- Carries one motor of a folding quadcopter; the same piece must serve all four corners.
- Datum: pivot axis at floor level, x along the arm. Sizes in mm.
- Pivot post 3.2, tapering 0.6°. Ear below at z 23.5, fixed boss above at z 30.35.
- Fixed stop round the pivot: radius 2.9 to 4.4, underside z 28.2, from 163° to 323°; mirrored at two corners. The arm stops at 0° and 126°.
- Motor at x 25: can 7 x 20, top z 36.2, shaft upward; loses 1.4 W.
- Foot closes the underside from x 14.7 at z 24.9; its 1.4 x 5 screw enters at (17, 0.6), head at z 23.7.
- The foot's detent tongue, 2.8 wide, runs inward under the arm from x 14.7 to 3.3. It narrows from x 8 to 1.4 wide at x 4.6, and stays so to its tip; the leads pass beside it there. Its top is at z 25.5 at the root and 24.9 at the tip, which springs up 0.6.
- Two 0.7 leads run from the motor's foot past the pivot, one above the other, on the side that the arm folds to.
- Stowed, another arm's end limits reach to x 31.
- 20 N up at x 25.
- 800,000 a year.

One piece for both folding directions means shoulders and lead ways on both sides of the centre line. I mould it in ABS, drawn along the motor's axis.

- The beam is 5.4 mm wide and 6.6 mm high, with a channel below for the leads and the foot's tongue.
- The leads must pass the hub, which weakens the neck. The channel's roof therefore starts low, at z 25.7, and rises outward. That leaves about 17 mm³ beside the hub: 20 N x 22 mm / 17 = 26 MPa, against about 42 MPa for ABS in a short knock.
- The 3.4 mm bore tapers with the post, so play stays at 0.2 mm.
- Three ribs on a 6.8 mm circle crush as the 7 mm motor is pressed in from below. Over the rest of its length the seat is wider and drafted.
- Three slots beside the can let its heat out.

The part in build123d (millimetres):

```python
"""Arm."""

import math
from build123d import *

DRAFT, RIB_DRAFT = 1.0, 0.6
PLAY = 0.1                                  # half the gap under the fixed stop
PILOT_D = 1.15
EAR_BOTTOM = 21.5
ARM_BOTTOM = 23.7
SEAM = 24.9
ARM_TOP = 30.3
POD_TOP = 37.3
ARM = 25
EAR_R = 4.8
POST_D = 3.2
PIVOT_PLAY = 0.2
STOP_ANGLE = 37
STOP_BOTTOM = 28.2
TONGUE_ROOT = 14.7
ARM_W, ARM_WALL, ARM_EDGE, LOWER_EDGE = 5.4, 1.1, 0.9, 0.4
HUB_D, CHAMBER_END, CHAMBER_TOP, NECK_R = 5.5, 3.8, 25.5, 1.0
CHANNEL_ROOF = [(3.15, 25.7), (5, 26.3), (9, 29.1)]  # x and z: the neck is deepest at the hub
POD_D, POD_HOLE_D, POD_EDGE = 9.2, 3.0, 0.3
SLOTS = 3
TOP_SLOT_W = 1.6
TOP_SLOT_Z = 28.6
LUG_TOP, LUGS = 27.6, [(0, 5.7, 4.6), (78, 6, 2.8), (-78, 6, 2.8)]  # angle, reach, width
FOOT_SCREW_AT = (17, 0.6)
MOTOR_D = 7.0
MOTOR_MOUTH_D, MOTOR_RIBS_D, MOTOR_GRIP, RIB_D = 7.25, 6.8, 6, 1.0  # three crush ribs grip the can
MOTOR_TOP = POD_TOP - ARM_WALL


def tan(angle):
    return math.tan(math.radians(angle))


def oblong(x0, x1, y0, y1, z, radius=0.0):
    with BuildSketch(Plane.XY.offset(z)) as sketch:
        with Locations(((x0 + x1) / 2, (y0 + y1) / 2)):
            Rectangle(abs(x1 - x0), abs(y1 - y0))
        if radius:
            fillet(sketch.vertices(), radius)
    return sketch.sketch


def drafted(sketch, z, draft=DRAFT):
    """A level sketch drawn up or down to height z, narrowing on the way."""
    base = sketch.face().center().Z
    with BuildPart() as prism:
        extrude(sketch, amount=abs(z - base), dir=(0, 0, 1), taper=draft)
        if z < base:
            mirror(about=Plane.XY.offset(base), mode=Mode.REPLACE)
    return prism.part


def rib(x0, x1, y0, y1, z0, z1, mode=Mode.ADD, draft=RIB_DRAFT, radius=0.0):
    """A block or pocket that narrows from z0 to z1."""
    add(drafted(oblong(x0, x1, y0, y1, z0, radius), z1, draft), mode=mode)


def peg(d, z0, z1, mode=Mode.ADD, draft=RIB_DRAFT):
    """A post or hole that narrows from z0 to z1."""
    radii = [d / 2, d / 2 - abs(z1 - z0) * tan(draft)]
    with Locations((0, 0, (z0 + z1) / 2)):
        if draft:
            Cone(*(radii if z1 > z0 else radii[::-1]), abs(z1 - z0), mode=mode)
        else:
            Cylinder(d / 2, abs(z1 - z0), mode=mode)


def lead_in(d, z, way, size=0.3):
    """The chamfer at the mouth z of a bore that runs up (1) or down (-1)."""
    peg(d + 2 * size, z, z + way * (size + 0.1), Mode.SUBTRACT, 45)


def sector(start, end, radius, z0, z1):
    """A slice of a disc, anticlockwise between two angles, that narrows from z0 to z1."""
    with BuildSketch(Plane.XY.offset(z0)) as piece:
        with BuildLine():
            rim = CenterArc((0, 0), radius, start, end - start)
            Polyline(rim @ 1, (0, 0), rim @ 0)
        make_face()
    return drafted(piece.sketch, z1, RIB_DRAFT)


def beam_section(x):
    half, lean = ARM_W / 2, (ARM_TOP - ARM_BOTTOM) * tan(DRAFT)
    with BuildSketch(Plane.YZ.offset(x)) as beam:
        Polygon((-half, ARM_BOTTOM), (half, ARM_BOTTOM), (half - lean, ARM_TOP), (lean - half, ARM_TOP), align=None)
        fillet(beam.vertices().group_by(Axis.Y)[-1], ARM_EDGE)
        chamfer(beam.vertices().group_by(Axis.Y)[0], LOWER_EDGE)
    return beam.sketch


half = ARM_W / 2
with BuildPart() as slot:
    with BuildSketch(Plane.YZ.offset(MOTOR_D / 2 - 0.3)) as shape:
        flare = (POD_TOP + 1 - TOP_SLOT_Z) * tan(DRAFT)
        Polygon((-TOP_SLOT_W / 2, TOP_SLOT_Z), (TOP_SLOT_W / 2, TOP_SLOT_Z), (TOP_SLOT_W / 2 + flare, POD_TOP + 1),
                (-TOP_SLOT_W / 2 - flare, POD_TOP + 1), align=None)
        fillet(shape.vertices().group_by(Axis.Y)[0], 0.7)
    extrude(amount=2)
with BuildPart() as chamber:  # the leads' way round the hub, rounded where it leaves the neck
    rib(0, CHAMBER_END, -ARM_W, ARM_W, ARM_BOTTOM, CHAMBER_TOP)
    fillet(chamber.edges().group_by(Axis.Z)[-1].sort_by(Axis.X)[-1], NECK_R)
with BuildPart() as channel:
    start, end = CHANNEL_ROOF[0][0], ARM - MOTOR_D / 2 + 1
    with BuildSketch(Plane.XZ) as side:
        Polygon((start, ARM_BOTTOM), (end, ARM_BOTTOM), (end, CHANNEL_ROOF[-1][1]), *CHANNEL_ROOF[::-1], align=None)
        fillet(side.vertices().sort_by(Axis.X)[2:4], 2 * NECK_R)
    extrude(amount=half, both=True)
    rib(start, end, ARM_WALL - half, half - ARM_WALL, ARM_BOTTOM, ARM_TOP, Mode.INTERSECT, DRAFT)
with BuildPart() as lugs:  # parts of a collar round the pod
    for angle, reach, width in LUGS:
        with BuildSketch(Plane.XY.offset(SEAM), mode=Mode.PRIVATE) as lug:
            Circle(reach)
            with Locations((1, 0)):
                Rectangle(reach, width, align=(Align.MIN, Align.CENTER), mode=Mode.INTERSECT)
            fillet(lug.vertices().group_by(Axis.X)[-1 if len(lug.vertices()) == 4 else -2], 0.5)
        add(drafted(lug.sketch, LUG_TOP).moved(Location((ARM, 0), angle)))
    fillet(lugs.edges().group_by(Axis.Z)[-1], POD_EDGE)
with BuildPart() as arm:
    with Locations((ARM, 0)):
        peg(POD_D, SEAM, POD_TOP)
    chamfer(arm.edges().group_by(Axis.Z)[-1], POD_EDGE)
    extrude(beam_section(1), amount=ARM - 1)
    rib(TONGUE_ROOT - 0.1, 2 * ARM, -POD_D, POD_D, SEAM, EAR_BOTTOM, Mode.SUBTRACT, 0)  # the foot's cover lies here
    add([sector(a, b, EAR_R + 1, ARM_TOP, STOP_BOTTOM - 2 * PLAY) for a, b in ((STOP_ANGLE, 120), (-120, -STOP_ANGLE))], mode=Mode.SUBTRACT)  # shoulders
    add(lugs.part)
    add(chamber.part, mode=Mode.SUBTRACT)
    peg(HUB_D, CHAMBER_TOP, ARM_BOTTOM)
    peg(HUB_D, CHAMBER_TOP, ARM_TOP)
    add(channel.part, mode=Mode.SUBTRACT)
    with Locations(FOOT_SCREW_AT):
        rib(-1.5, 1.5, -1.3, 1.4, ARM_TOP - 1, SEAM)
        peg(PILOT_D, SEAM, ARM_TOP - 1.1, Mode.SUBTRACT)
    peg(POST_D + PIVOT_PLAY, ARM_BOTTOM, ARM_TOP, Mode.SUBTRACT)
    lead_in(POST_D + PIVOT_PLAY, ARM_BOTTOM, 1)
    with Locations((ARM, 0)):
        peg(MOTOR_MOUTH_D, SEAM, MOTOR_TOP, Mode.SUBTRACT)  # seat of the 7 mm motor can
        with PolarLocations((MOTOR_RIBS_D + RIB_D) / 2, SLOTS, 180 / SLOTS):
            peg(RIB_D, MOTOR_TOP, MOTOR_TOP - MOTOR_GRIP, draft=0)
            peg(RIB_D, MOTOR_TOP - MOTOR_GRIP, MOTOR_TOP - MOTOR_GRIP - 1, draft=15)
        lead_in(MOTOR_MOUTH_D, SEAM, 1, 0.2)
        peg(POD_HOLE_D, MOTOR_TOP, POD_TOP, Mode.SUBTRACT, 0)
        with PolarLocations(0, SLOTS):
            add(slot.part, mode=Mode.SUBTRACT)

result = arm.part
```
